- Bracket that holds a control box beside an upright bar of a work platform's guard.
- Datum: the bar's centreline; the bar is 25 mm square, of weldable steel.
- The box has a flat back, 240 wide and 90 high, centred 100 mm to one side of the bar. It stands on the bar's inner side.
- Two M6 studs on the box's mid height, 30 and 170 mm from the bar's centreline, project 14 mm from its back. Their lock nuts are 7 mm high and need a spanner's room.
- Load: a picker leaning on the box with 200 N, square to its back, at up to 220 mm from the bar's centreline.
- Outdoors, with hands and sleeves passing.
- 30 a year.

A flat plate is enough here. The worst push acts 207.5 mm beyond the bar's edge: 200 N gives 41.5 N m. A section of 60 x 6 mm has 360 mm³, so 115 MPa, and 119 at the nearer stud's hole, well inside S355. The studs allow no more than 7 mm under the nuts, so I stay at 6.

The plate is 200 mm long. One end laps the bar by 22.5 mm for the welds, and the other stops 20 mm past the far stud, hidden behind the box. Two 6.6 mm holes, 140 apart, take the studs. The nearer one is 17.5 mm from the bar's edge, room enough for a spanner. Corners have a 5 mm radius, and the laser-cut plate is tumbled to break its edges before welding and powder coating.

The model, in FreeCAD:

```python
"""Box arm.

The origin is the middle of the face that is welded to the bar; the bar's centreline lies at x = 90, y = 12.5, and the box toward -y.
BOX_ARM_X and BOX_X are the middles of plate and box, measured from the platform's middle, where the bar stands at -90.
"""

import FreeCAD as App
import Part
from FreeCAD import Vector

SIDES = (-1, 1)  # toward the far stud, toward the near one
CLEAR = {3: 3.4, 4: 4.5, 5: 5.5, 6: 6.6, 8: 9, 10: 11, 12: 13.5}  # clearance holes by thread
BOX_ARM, BOX_ARM_X, BOX_STUDS = (200, 60, 6), -180, 140
BOX_X = -190


def round_holes(shape, spots, d):
    for x, z in spots:
        shape = shape.cut(Part.makeCylinder(d / 2, BOX_ARM[2], Vector(x, 0, z), Vector(0, -1, 0)))
    return shape


length, width, thickness = BOX_ARM
plate = Part.makeBox(length, thickness, width, Vector(-length / 2, -thickness, -width / 2))
plate = plate.makeFillet(5, [e for e in plate.Edges if e.BoundBox.YLength > thickness / 2])
plate = round_holes(plate, [(BOX_X - BOX_ARM_X + s * BOX_STUDS / 2, 0) for s in SIDES], CLEAR[6])

result = plate
Part.show(result)
```
